- Tool carrier at the front of a guided air cylinder. Datum: the stroke axis.
- Behind it: a 16 mm piston rod on the axis, held by an M8 cap screw (head 13 x 8 mm), and two 20 mm guide rods at 39 mm either side, held by M10 low-head screws (head 16 x 6 mm).
- The guide rods get their spacing from their bearings, not from this part.
- In front: customer tooling on four M8 threads, 96 x 30 mm, and two 4 mm dowels 42 mm apart. No screw head may stand out. Tools are changed often.
- The customer's table lies 24 mm below the axis, and this part travels over it.
- Loads: 180 N across the stroke, 5.7 N m about it, and 2.9 kN along it when the guide rods hit their stops, or 6 kN in an overload. When the piston hits its own end stops, an overload puts up to 8 kN on the middle through the piston rod.
- 2,000 a year, indoors.

Frequent tool changes call for steel threads, so this is S235 flat bar, milled in two set-ups and nickel plated against rust.

The M8 head sets the thickness: an 8.3 mm counterbore sinks it and leaves a 3.7 mm land, 12 mm in all. If the whole 2.9 kN bends the plate at the middle between the guide rods, the section beside the counterbore sees 2,900 x 78 / 4 / 720 mm³ = 79 MPa, a third of yield. The overload brings 163 MPa at the guide rods' stops, still below it. At the piston's front stop the piston rod holds the middle back while the tool pulls on its threads, 96 mm apart: up to 8,000 x 96 / 4 / 720 mm³ = 267 MPa, more than the 235 MPa at which S235 yields. The plate as drawn can therefore stay bent after such a blow; the flat bar must change to S355, which yields at 355 MPa.

The guide rods sit in recesses 2 mm deep and 20.1 mm wide. That slight play, with 11 mm bolt holes, lets each rod stay where its bearings put it until it is clamped. At 110 x 44 mm the plate surrounds the tool threads and passes 2 mm above the table.

The model, in FreeCAD:

```python
"""Plate. The face toward the body lies on z = 0, the tool face on top."""

import math
import FreeCAD as App
import Part
from FreeCAD import Vector

GUIDE_PITCH = 78
GUIDE_D = 20
EDGE = 0.3  # broken edges
DRILL_POINT = 118
CORNER_R = 1
MOUNT_THREAD = 8
DOWEL_D, DOWEL_DEPTH, DOWEL_PITCH = 4, 6, 42  # H7, for ISO 2338 pins
DOWEL_DRILL, DOWEL_DRILL_DEPTH = 3.8, 6.6
PLATE_W = 110
PLATE_H = 44
PLATE_T = 12
PLATE_HOLES = (96, 30)
GUIDE_SEAT_D, GUIDE_SEAT_DEPTH = GUIDE_D + 0.1, 2  # the play lets each rod take its place from its bushes
GUIDE_BOLT_HOLE = 11
GUIDE_CBORE = (17.5, 6.5)
ROD_BOLT_HOLE = 9
ROD_CBORE = (14, 8.3)


def drilled(d, depth):
    """The room that a twist drill leaves below z = 0."""
    point = d / 2 / math.tan(math.radians(DRILL_POINT / 2))
    hole = Part.makeCylinder(d / 2, depth, Vector(0, 0, -depth))
    return hole.fuse(Part.makeCone(0, d / 2, point, Vector(0, 0, -depth - point)))


def sized_hole(d, depth, drill, drill_depth, sink=EDGE):
    """A blind hole below z = 0, tapped or reamed to d, with its mouth countersunk."""
    hole = drilled(drill, drill_depth)
    hole = hole.fuse(Part.makeCylinder(d / 2, depth, Vector(0, 0, -depth)))
    hole = hole.fuse(Part.makeCone(d / 2, d / 2 + sink, sink, Vector(0, 0, -sink)))
    return hole.removeSplitter()


def counterbored(d, cbore_d, cbore_depth):
    """A through hole in the plate, counterbored from the tool face."""
    hole = Part.makeCylinder(d / 2, PLATE_T)
    cbore = Part.makeCylinder(cbore_d / 2, cbore_depth, Vector(0, 0, PLATE_T - cbore_depth))
    return hole.fuse(cbore)


def rims(part, radius, z):
    """The circular edges of that radius at height z."""
    return [
        e for e in part.Edges
        if isinstance(e.Curve, Part.Circle)
        and abs(e.Curve.Radius - radius) < 1e-4
        and abs(e.Curve.Center.z - z) < 1e-4
    ]


plate = Part.makeBox(PLATE_W, PLATE_H, PLATE_T, Vector(-PLATE_W / 2, -PLATE_H / 2, 0))
plate = plate.makeFillet(CORNER_R, [e for e in plate.Edges if abs(e.CenterOfMass.z - PLATE_T / 2) < 1e-4])
plate = plate.makeChamfer(EDGE, [e for e in plate.Edges if abs(e.CenterOfMass.z - PLATE_T / 2) > 1e-4])

for side in (-1, 1):  # seats for the guide rods
    x = side * GUIDE_PITCH / 2
    plate = plate.cut(Part.makeCylinder(GUIDE_SEAT_D / 2, GUIDE_SEAT_DEPTH, Vector(x, 0, 0)))

# tool face
plate = plate.cut(counterbored(ROD_BOLT_HOLE, *ROD_CBORE))
for side in (-1, 1):
    guide_hole = counterbored(GUIDE_BOLT_HOLE, *GUIDE_CBORE)
    plate = plate.cut(guide_hole.translated(Vector(side * GUIDE_PITCH / 2, 0, 0)))
    for end in (-1, 1):
        corner = Vector(side * PLATE_HOLES[0] / 2, end * PLATE_HOLES[1] / 2, 0)
        plate = plate.cut(Part.makeCylinder(MOUNT_THREAD / 2, PLATE_T, corner))
    dowel_hole = sized_hole(DOWEL_D, DOWEL_DEPTH, DOWEL_DRILL, DOWEL_DRILL_DEPTH)
    plate = plate.cut(dowel_hole.translated(Vector(side * DOWEL_PITCH / 2, 0, PLATE_T)))
plate = plate.removeSplitter()

mouths = rims(plate, MOUNT_THREAD / 2, 0) + rims(plate, MOUNT_THREAD / 2, PLATE_T)
mouths += rims(plate, GUIDE_SEAT_D / 2, 0)
for d, _ in (ROD_CBORE, GUIDE_CBORE):
    mouths += rims(plate, d / 2, PLATE_T)
plate = plate.makeChamfer(EDGE, mouths)

result = plate
Part.show(result)
```
